Air and wires come down through a robot's hollow wrist into its gripper. This part leads them out sideways, and keeps the gripper's two plates in line with the tool flange.

Zero is the lower plate's upper face.
- Lower plate: seat Ø80, 5 mm deep. A Ø4 pin stands 8 mm up, 45 mm from the axis.
- Upper plate: from +215 to +235 mm, bored Ø80. The flange above has a Ø80 recess, 8 mm deep.
- Four pillars clamp the plates together.
- A Ø58 cylinder with its fitting stands inside, up to +57 mm.
- The lines, 10, 8, 8 and 4 mm thick, leave at +130 mm through a grommet for a Ø40 hole. Seen from above, it faces 155° clockwise from the pin.

Swinging gives 600 N sideways. Keep it light. 60 a year.

Aluminium tube, Ø100 outside and Ø70 inside, already has the passage. Turning its two ends is all that the fits need, so 6061-T6 tube is cheaper here than a bored bar. The bore leaves 6 mm round the cylinder.

Both ends carry a Ø79.95 spigot, which leaves 10 mm wide shoulders, 215 mm apart, for the plates to clamp on. The lower spigot is 4 mm long in its 5 mm seat. The upper one is 26 mm long: it passes the 20 mm plate and enters the flange's recess by 6 mm, so one diameter lines up all three.

The Ø40 port goes through one wall only, at +130 mm. A Ø4.2 hole, 10 mm deep in the lower shoulder, takes the pin, so the port can face only one way. The part is left bare.

The model, in CadQuery:

```python
"""Trunk."""

import cadquery as cq

LEAD_IN = 0.5  # chamfer on seats, spigots and turned edges
PILOT_PLAY = 0.05  # off the diameter of each spigot
TOOL_Z = 1355
TOOL_RECESS = 80
TOOL_RECESS_H = 8
PLATE_T = 20
MAIN_Z = 1100
MAIN_TOP, TOP_Z = MAIN_Z + PLATE_T, TOOL_Z - PLATE_T
TRUNK_D, TRUNK_BORE, TRUNK_SPIGOT, TRUNK_PORT, TRUNK_PORT_Z, TRUNK_TURN = 100, 70, 4, 40, 130, -65
TRUNK_PIN = (0, 45)  # the lower plate's pin, which sets the way that the port faces

TRUNK_L = TOP_Z - MAIN_TOP
TRUNK_END = TRUNK_L + PLATE_T + TOOL_RECESS_H - 2


def make_trunk():
    spigots = (
        cq.Workplane("XY")
        .workplane(offset=-TRUNK_SPIGOT)
        .circle((TOOL_RECESS - PILOT_PLAY) / 2)
        .extrude(TRUNK_SPIGOT + TRUNK_END)
    )
    port = cq.Workplane("YZ", origin=(0, 0, TRUNK_PORT_Z)).circle(TRUNK_PORT / 2).extrude(TRUNK_D / 2)
    pin_hole = (
        cq.Workplane("XY")
        .center(*TRUNK_PIN)
        .circle(4.2 / 2)
        .extrude(10)
        .rotate((0, 0, 0), (0, 0, 1), -TRUNK_TURN)
    )
    return (
        cq.Workplane("XY")
        .circle(TRUNK_D / 2)
        .extrude(TRUNK_L)
        .edges("%CIRCLE")
        .chamfer(LEAD_IN)
        .union(spigots)
        .faces(">Z")
        .workplane(origin=(0, 0, 0))
        .hole(TRUNK_BORE)
        .faces("<Z or >Z")
        .edges()
        .chamfer(LEAD_IN)
        .cut(port)
        .cut(pin_hole)
    )


result = make_trunk()
```
